A transformer's tap selector connects a central contact to one of six around it. This moving part makes the link. Sizes are in mm, heights from the housing's floor, radii from the axis.

- Contacts: tips at height 2, on the axis and at radius 12.5, 45° apart. Their heads are 6 across, with edges 0.8 high and 3.6 between neighbours. Two outer ones must never be joined.
- Rotor: a slot 1.87 wide, radius -1.9 to 14.4, heights 3 to 10, open below. A 1.5 pin crosses it at radius 10.5, height 6.15, and must keep the part captive.
- Spring: 3.1 inside, in a 4.7 pocket at radius 6.25. It presses with 5 N from height 13.8 and is 4.8 long when fitted.
- Between contacts the part must hang clear of the floor and the heads' edges.
- 2.5 A, indoors. 3,000 a year.

To break one tap before making the next, the bridge must be thinner than the 3.6 mm between heads. It is 1.52 mm brass standing on edge, with its conducting section in its height. At the eyes, where it is weakest, 3.2 x 1.52 = 4.9 mm² carries 2.5 / 4.9 = 0.5 A/mm².

Two feet, 3 mm long, rest on the contacts. The spring stands midway and gives each 2.5 N. A 2.4 mm peg centres it; with the sheet's thickness its diagonal is 2.8 mm, inside a 3.1 mm coil.

The pin passes through a 3 mm eye. On the contacts the eye has 0.5 mm to spare above the pin, so the spring loads the contacts and not the pin. Between taps the bridge sinks by that much, and its outer foot stays 1.3 mm above the floor. A second eye lets it go in either way round.

Laser cutting needs no die at this volume. Tumbling rounds the feet, and silver plating keeps their resistance low.

CAD program (CadQuery, mm):

```python
"""Contact bridge. Stands on edge, on the common contact and one tap; between two taps it hangs on its pin, clear of both and of the floor.

Drawn with X along the radius, Y up and Z through the sheet. The origin is under the feet, midway between the two contacts:
at radius 6.25 and, with the bridge on the contacts, 2 above the housing's floor.
"""

import cadquery as cq

UP = (True, False, True)
CONTACT_R = 12.5
BRIDGE_T = 1.52
BRIDGE_H = 7
BRIDGE_FOOT = 3
BRIDGE_EYE = 3
BRIDGE_EYE_Z = 3.9
PIN_X = 10.5

bridge = (
    cq.Workplane("XY")
    .box(CONTACT_R + BRIDGE_FOOT, BRIDGE_H, BRIDGE_T, centered=UP)
    .union(cq.Workplane("XY").box(2.4, BRIDGE_H + 2, BRIDGE_T, centered=UP))  # peg for the spring
    .cut(cq.Workplane("XY").box(CONTACT_R - BRIDGE_FOOT, 0.8, BRIDGE_T, centered=UP))
    .edges("|Z")
    .edges(cq.selectors.BoxSelector((-CONTACT_R, -1, -BRIDGE_T), (CONTACT_R, 2, BRIDGE_T)))
    .fillet(0.3)
    .faces(">Z")
    .workplane(origin=(0, BRIDGE_EYE_Z, 0))
    .rarray(2 * PIN_X - CONTACT_R, 1, 2, 1)  # it fits either way round
    .hole(BRIDGE_EYE)
)

result = bridge
```
